Steel strings would soon cut into a soft maple banjo bridge, so its top edge needs this separate piece. It is glued to the bridge's upper face, 54.7 × 3.0 mm, which lies 14 mm above the head. The bridge's long sides lean in by 0.125 mm per millimetre of height and its ends by 22°, and the two should run on as one shape.

Four strings, 0.76, 0.58, 0.41 and 0.23 mm thick from the bass side, cross it 11.8 mm apart, centred. Their undersides belong 15.6 mm above the head. They press with up to 70 N together, and must not wander when picked hard. It has to be very light. Yearly need: 40.

Rosewood is harder than the maple below, and still weighs only about a quarter of a gram at this size. It is milled from a strip, 2 mm high, and carries on the bridge's slopes to a top 2.5 mm thick and 53 mm long.

The strings sit in 60° vees. Each root is half a string's diameter below the 15.6 mm line, because a round wire rides that far up between the flanks. All the undersides then lie level, 0.4 mm below the top. The notches are 0.5 mm deep for the thinnest string and 0.8 mm for the thickest. That holds the wires sideways, while the thickest still stands proud of the wood.

Under the deepest notch 1.2 mm of rosewood remains above the glue line, so the wire has some wear to go before it meets maple.

The part in CadQuery (millimetres):

```python
"""Bridge cap."""

from math import radians, tan
import cadquery as cq

BRIDGE_L = 66
BRIDGE_FOOT_T = 6.5
BRIDGE_TOP_T = 2.5
BRIDGE_SLOPE = 22
BRIDGE_PITCH = 11.8
BRIDGE_H = 16
CAP_H = 2
BRIDGE_SINK = 0.4
NOTCH_ANGLE = 60
NOTES = "CGDA"
GAUGES = (0.76, 0.58, 0.41, 0.23)
STRINGS = range(len(NOTES))
LANES = [i - (len(NOTES) - 1) / 2 for i in STRINGS]


def notches(pitch, z):
    """The roots (x, z) of the vees that carry the undersides of all strings at z."""
    return [(lane * pitch, z - d / 2) for lane, d in zip(LANES, GAUGES)]


def vee(x, z):
    half = CAP_H * tan(radians(NOTCH_ANGLE / 2))
    return (
        cq.Workplane("XZ")
        .polyline([(x, z), (x + half, z + CAP_H), (x - half, z + CAP_H)])
        .close()
        .extrude(BRIDGE_FOOT_T, both=True)
    )


def bridge_wedge(bottom, top):
    """Bridge and cap are one tapered wedge, parted at the glue line."""
    low, high = [BRIDGE_L / 2 - z * tan(radians(BRIDGE_SLOPE)) for z in (bottom, top)]
    side_view = (
        cq.Workplane("XZ")
        .polyline([(-low, bottom), (low, bottom), (high, top), (-high, top)])
        .close()
        .extrude(BRIDGE_FOOT_T, both=True)
    )
    return (
        cq.Workplane("YZ")
        .polyline([
            (-BRIDGE_FOOT_T / 2, 0),
            (BRIDGE_FOOT_T / 2, 0),
            (BRIDGE_TOP_T / 2, BRIDGE_H),
            (-BRIDGE_TOP_T / 2, BRIDGE_H),
        ])
        .close()
        .extrude(BRIDGE_L / 2, both=True)
        .intersect(side_view)
    )


cap = bridge_wedge(BRIDGE_H - CAP_H, BRIDGE_H)
for x, z in notches(BRIDGE_PITCH, BRIDGE_H - BRIDGE_SINK):
    cap = cap.cut(vee(x, z))

result = cap
```
